This is the rigid bed for the plastic ball cup of a prosthetic ankle. It also stops the ankle's sideways lean. All heights are from the ball's centre, x to the toe.

- The cup is 29.94 mm square with 11 mm corner radii, from z -3.5 to -13.5, with a 7.5 mm bevel round its underside. It is thin and needs backing everywhere.
- The frame's pocket is 39 × 37 mm with 4.5 mm corner radii. It supports this part only on ledges at z -15, beyond x ±17.
- A ring above comes down to z -2.8 and must be free to follow wear.
- A steel keel, 4 mm thick, hangs from the ball through the cup and this part. It swings freely along x and must be stopped at about 9.5° of lean.
- Loads: 3,750 N down; 1,500 N sideways from the keel.
- Damp, greased; 20 a year.

Milled from 7075-T6, the block measures 38.94 × 36.94 mm, which leaves 0.06 mm of play before coating. Its bed copies the cup's square and bevel, so the cup is backed all over and cannot turn. The top ends level with the cup at z -3.5, clear of the ring.

A slot 9.1 mm wide runs the whole length from below. With a 4 mm keel, its lower edge at z -15 is met at about 9.5° of lean, so the slot is the stop. It ends at z -6.5, and the 3 mm of metal above it at each end ties the two halves together.

The floor under the cup is only 1.5 mm thick, as the ledges' height dictates. The ledges themselves carry 3,750 N at about 35 MPa. A hard anodised coat protects the slot walls from the steel keel.

The part in CadQuery (millimetres):

```python
"""Socket housing. It carries the cup on the ledges of the frame's pocket, and the walls of its slot stop the keel in roll and yaw"""

import cadquery as cq

edge_break = 0.3
socket_l = 39
socket_w = 37
socket_floor = -15
chamber_floor = -22
housing_play, housing_corner = 0.06, 5  # play before coating
cup_w, cup_corner, cup_bevel = 30, 11, 7.5
cup_floor = -13.5
lip_under = -2.8
cup_gap = 0.7
stop_slot_w = 9.1
slot_top = -6.5
slot_top_r = 1

cup_top = lip_under - cup_gap


def cup_outside():
    """A bevelled square, which can't turn in its bed."""
    return (
        cq.Workplane("XY", origin=(0, 0, cup_floor))
        .rect(cup_w, cup_w)
        .extrude(cup_top - cup_floor)
        .edges("|Z")
        .fillet(cup_corner)
        .faces("<Z")
        .edges()
        .chamfer(cup_bevel)
    )


def keel_slot(width):
    """The keel's way out of the underside of the part."""
    return (
        cq.Workplane("XY", origin=(0, 0, chamber_floor))
        .box(2 * socket_l, width, slot_top - chamber_floor, centered=(True, True, False))
        .edges("|X and >Z")
        .fillet(slot_top_r)
    )


housing = (
    cq.Workplane("XY", origin=(0, 0, socket_floor))
    .rect(socket_l - housing_play, socket_w - housing_play)
    .extrude(cup_top - socket_floor)
    .edges("|Z")
    .fillet(housing_corner)
    .faces("<Z")
    .edges()
    .chamfer(edge_break)
    .cut(cup_outside())
    .cut(keel_slot(stop_slot_w))
)

result = housing
```
